- Job: a mudguard over the front upper part of a robot mower's right drive wheel. It keeps hands and thrown grass off the tyre.
- Datum: x forward from the wheel's axle, y left from the mower's middle plane, z above ground, mm.
- Tyre: radius 115 about z 115, from y -175 to -223.
- It stands on a flat ledge of the body at z 205, which ends at y -170. Two 4.2 mm thread-forming screws come up through the ledge at (63, -161.5) and (77, -161.5).
- Load: a 20 N knock downward on the outer edge. It is no handle.
- Nothing may stand higher than z 290.
- Outdoors, wet, with grit from the tyre.
- 20,000 a year.

The only footing is inboard of the tyre, so the fin is a cantilever: an upright web on the ledge and a roof that reaches out to about y -225, past the tyre's face.

The roof is an arc of 130 mm radius with 3 mm wall. Its inside passes 28 mm over the top of the tyre. A 9 mm lip round the edge, counted from the roof's outside, stiffens it. The lip leaves 22 mm over the top of the tyre and 20 mm at the front edge, so clods up to about 20 mm fall through, and a larger one can catch on the lip.

The web is about 70 mm long and 3 mm thick. The knock bends it with 20 x 68 = 1,360 N mm, which is 13 MPa, and glass-filled PP carries that. The fin tips about the outer edge of its bosses, 4 mm from the screws, so each screw holds about 150 N. The bosses run up to the roof and give the threads their full length.

Injection moulded with a straight pull, as the web and bosses stand along z.

CAD program (OpenSCAD, mm):

```openscad
// Right fin.

$fn = 96;

WALL = 3;
DRAFT = 1.5;  // walls, degrees
PILOT = 3.3;
BOSS = 8.6;
FAR = 900;
WING_Z = 205;
FIN_PLAN = [[-11, 184, 5], [12, 164, 20], [34, 156, 40], [96, 156, 6], [93, 225, 6], [-11, 225, 5]];
FIN_WEB_X = [14, 84];
FIN_SCREWS = [[63, 161.5], [77, 161.5]];
FIN_CENTRE = [4, 131];  // x and z of the roof
FIN_R = 130;  // radius of the roof
FIN_EDGE = 9;  // depth of its lip
ARC_STEPS = 24;  // facets in each rounded corner

function unit(v) = v / norm(v);

// The arc at corner k of a convex, counterclockwise plan (x, y, radius), set in by inset.
function corner(points, k, z, inset) =
    let (
        n = len(points),
        q = points[k],
        a = points[(k + n - 1) % n],
        b = points[(k + 1) % n],
        p = [q[0], q[1]],
        come = unit(p - [a[0], a[1]]),
        go = unit([b[0], b[1]] - p),
        turn = atan2(come[0] * go[1] - come[1] * go[0], come * go),
        inward = unit([-come[1] - go[1], come[0] + go[0]]),
        centre = p + inward * q[2] / cos(turn / 2),
        start = atan2(come[1], come[0]) - 90,
        r = q[2] - inset
    )
    [for (i = [0 : ARC_STEPS])
        let (angle = start + turn * i / ARC_STEPS)
        [centre[0] + r * cos(angle), centre[1] + r * sin(angle), z]];

// A closed level ring through the rounded corners.
function outline(points, z, inset) =
    [for (k = [0 : len(points) - 1]) each corner(points, k, z, inset)];

// A plan that has its size at z0, and narrows by the draft toward z1.
module tapered(points, z0, z1, inset = 0, draft = DRAFT) {
    low = outline(points, z0, inset);
    high = outline(points, z1, inset + (z1 - z0) * tan(draft));
    n = len(low);
    polyhedron(
        points = concat(low, high),
        faces = concat(
            [[for (i = [0 : n - 1]) i]],
            [[for (i = [n - 1 : -1 : 0]) n + i]],
            [for (i = [0 : n - 1]) [i, n + i, n + (i + 1) % n, (i + 1) % n]]
        ),
        convexity = 2
    );
}

// A profile (x, z) run along Y.
module side_prism(profile)
    rotate([90, 0, 0])
        linear_extrude(height = 2 * FAR, center = true)
            polygon(profile);

// A profile (y, z) run along X.
module end_prism(profile)
    rotate([90, 0, 90])
        linear_extrude(height = 2 * FAR, center = true)
            polygon(profile);

// An upright round of diameter d at z0, which narrows toward z1; a negative draft widens it.
module peg(d, z0, z1, draft)
    translate([0, 0, z0])
        cylinder(h = z1 - z0, r1 = d / 2, r2 = d / 2 - (z1 - z0) * tan(draft));

// A cored hole, with the least draft.
module pilot(d, mouth, end)
    peg(d + 0.1, mouth, end, 0.55);

module roof(r)
    translate([FIN_CENTRE[0], 100, FIN_CENTRE[1]])
        rotate([-90, 0, 0])
            cylinder(h = 200, r = r, $fn = 360);

module fin_form(inset)
    intersection() {
        tapered(FIN_PLAN, WING_Z - 5 - inset, 270, inset - 1);
        roof(FIN_R - inset);
    }

module fin_web()
    intersection() {
        end_prism([[100, WING_Z], [169, WING_Z], [173, 270], [100, 270]]);
        side_prism([[FIN_WEB_X[0] + 2, WING_Z - 1], [FIN_WEB_X[1], WING_Z - 1],
            [FIN_WEB_X[1] + 3, 271], [FIN_WEB_X[0] - 1, 271]]);
    }

// All that lies under the fin's lip and its web.
module fin_trim()
    difference() {
        roof(FIN_R - FIN_EDGE);
        fin_web();
    }

module fin_room() {
    difference() {
        fin_form(WALL);
        for (at = FIN_SCREWS)
            translate(at)
                difference() {
                    peg(BOSS - 0.6, WING_Z, 270, -0.55);
                    pilot(PILOT, WING_Z - 1, 271);
                }
    }
    fin_trim();
}

module left_fin()
    difference() {
        fin_form(0);
        fin_room();
    }

mirror([0, 1, 0]) left_fin();
```
